Each lid hinge of a vacuum packing machine needs a fixed post that holds its 8 mm pivot pin 16 mm above a 3 mm stainless deck. Below the deck a vertical stainless tube houses the gas spring, its rear wall directly under the pivot's centre; the spring stands on this tube and pulls the pivot upward with up to 670 N, so post and tube must be tied together. The lid's arm straddles the post with a fork 10.6 mm wide, whose flat roof lies 11 mm above the pivot and sinks 2.5 mm under vacuum. At 50° open the post must stop that roof. Salt water runs over the deck; 4,000 posts a year.

The load should go straight from pivot to spring tube, not through the thin deck. The post therefore has a stem 14 mm wide that passes through the deck and lies along the tube's rear wall for about 60 mm, where it is welded. The 670 N acts 7 mm off the stem's middle: 4.7 N·m over 311 mm³ is 15 MPa in bending, plus 5 MPa of pull.

It is laser-cut from 9.53 mm 304 plate, which leaves about 0.5 mm of play each side in the fork and welds to its stainless neighbours. Only the pivot needs accuracy; it is drilled and reamed to 8 mm in a jig.

The head has an 8.5 mm radius, so the fork's roof can sink its 2.5 mm. Behind it a heel offers a flat 9 mm long, inclined to meet the roof at 50°. The heel's foot rests on the deck, which also sets the post's height for welding.

CAD program (OpenSCAD, mm):

```openscad
// Hinge post. Ties the pivot to the gas spring's socket. Its heel rests on the deck, and stops the roof of the arm's fork when the lid is open.

$fn = 96;

OPEN = 50;
FLOAT = 2.5;
PIVOT_H = 16;
PIN_D = 8;
POST_T = 9.53;
POST_R = 8.5;
POST_BACK = 14;
POST_L = 80;
ROOF = POST_R + FLOAT;

function roof(along, below = 0) =
    let (h = ROOF - below)
    [along * cos(OPEN) + h * sin(OPEN), h * cos(OPEN) - along * sin(OPEN)];

heel = roof(15);

module post() {
    rotate([90, 0, 0])
        linear_extrude(height = POST_T, center = true)
            difference() {
                union() {
                    polygon([
                        [-POST_R, 0], [0, -PIVOT_H], [0, -POST_L], [POST_BACK, -POST_L],
                        [POST_BACK, -PIVOT_H], [heel[0], -PIVOT_H],
                        heel, roof(6), roof(0, FLOAT)
                    ]);
                    circle(r = POST_R);
                }
                circle(d = PIN_D);
            }
}

post();
```
